- A cross member low in a carton-taping fixture. It carries the two uprights under the front of the folding deck.
- Neighbours: two side rails of 30 x 30 x 2 mm steel tube, parallel and level, with 436 mm between their inner faces. Their tops are 180 mm above the floor, and this part's top must be flush with them.
- The uprights are of the same tube. They stand on its top, 100 mm to each side of its middle.
- Load: 225 N down each upright. That is the deck's share of weight plus a robot pressing on the deck's tip with 200 N.
- All joints are permanent.
- Dry hall; 300 a year.

This is a short beam with a load 118 mm from each end. The bending moment is 225 x 118 = 26.6 N m. A 30 x 30 x 2 mm square tube has a section modulus of about 1,870 mm³, so it sees 14 MPa. S235 could take more than ten times that.

A thinner tube would be strong enough, but I stay with 30 mm. Its top and bottom then lie flush with the side rails, and each upright stands on a face of its own width with a weld on every side. The 2 mm wall matches the rails, so both edges of each weld melt evenly.

It is sawn square to 436 mm and has no holes. The length sets the distance between the rails, so this piece goes into the welding jig first. The frame is powder coated as a whole.

CAD program (CadQuery, mm):

```python
"""Middle tube, drawn along z about its middle. In the fixture it lies level, with x pointing up."""

import cadquery as cq

TUBE, TUBE_WALL = 30, 2
FIXTURE_W = 496

MIDDLE_TUBE_L = FIXTURE_W - 2 * TUBE

bore = (
    cq.Workplane("XY")
    .box(TUBE - 2 * TUBE_WALL, TUBE - 2 * TUBE_WALL, MIDDLE_TUBE_L)
    .edges("|Z")
    .fillet(3 - TUBE_WALL)
)

result = (
    cq.Workplane("XY")
    .box(TUBE, TUBE, MIDDLE_TUBE_L)
    .edges("|Z")
    .fillet(3)
    .cut(bore)
)
```
